A sprung table holds the vial cup of a bench crimper and sinks up to 5 mm so that the glass is spared. Measured from the table's centre, it rests on the flat ends of two 12 mm guide pins at (±30, 0), tapped M5, and on four springs at (±20, ±20), 11 mm outside and 14 long at rest, which stand 5 mm deep in a base 5 mm below the table and push with up to 50 N in all. On top sits a flat cup 90 mm square, with a central plug 29.9 mm across and 3 long and four M5 screws at (±30, ±30) that reach 7.5 mm down; the table must shift by 0.2 mm at assembly to centre the cup, it is wiped with ethanol, and 500 are made a year.

The load is small, so the screws set the thickness. I use 8 mm of 6061, which takes the cup screws' full 7.5 mm without letting them out below. It is milled and anodised black.

The outline matches the cup at 90 mm square. The corner radius of 15 mm is centred on the cup screws, so the metal round them is even. A 30 mm hole through the middle receives the plug with 0.1 mm of play, and any cup with that plug comes up centred.

The pin screws pass through 5.5 mm holes, which gives 0.25 mm each way for centring before they are tightened. Their heads sink into counterbores 5.5 mm deep, so the cup lies flat over them. Four spring seats, 12 mm wide and 4 deep, make up the rest of the springs' 14 mm: 5 in the base, 5 across the gap, 4 here.

CAD program (build123d, mm):

```python
"""Platform."""

from build123d import *

CLEARANCE = {4: 4.5, 5: 5.5, 8: 9}
COUNTERBORE = {4: 8, 5: 10, 8: 14}
PLATFORM_SIDE = 90
PLATFORM_T = 8
PLATFORM_R = 15
PLATFORM_GRID = 60
REGISTER_D = 30
PIN_X = 30
SEAT_D = 12
SEAT_GRID = 40
SEAT_IN_PLATFORM = 4


def grid(dx, dy, x=0):
    return [(x + i * dx / 2, j * dy / 2) for i in (-1, 1) for j in (-1, 1)]


PINS = [(-PIN_X, 0), (PIN_X, 0)]  # these, the seats and the cup screws count from the table's centre
SEATS = grid(SEAT_GRID, SEAT_GRID)
NEST_SCREWS = grid(PLATFORM_GRID, PLATFORM_GRID)


def at(points, z, facing=Rot()):
    return [Pos(x, y, z) * facing for x, y in points]


def slab(length, width, radius, height, x=0):
    with BuildSketch() as outline:
        with Locations((x, 0)):
            RectangleRounded(length, width, radius)
    extrude(outline.sketch, height)


def holes(places, d, depth=None):
    with Locations(*places):
        Hole(d / 2, depth)


def counterbored(places, m):
    holes(places, CLEARANCE[m])
    holes(places, COUNTERBORE[m], m + 0.5)


with BuildPart() as platform:
    slab(PLATFORM_SIDE, PLATFORM_SIDE, PLATFORM_R, PLATFORM_T)
    chamfer(platform.edges().group_by(Axis.Z)[-1], 0.3)
    Hole(REGISTER_D / 2)
    holes(NEST_SCREWS, 5)
    counterbored(at(PINS, PLATFORM_T), 5)
    holes(SEATS, SEAT_D, SEAT_IN_PLATFORM)

result = platform.part
```
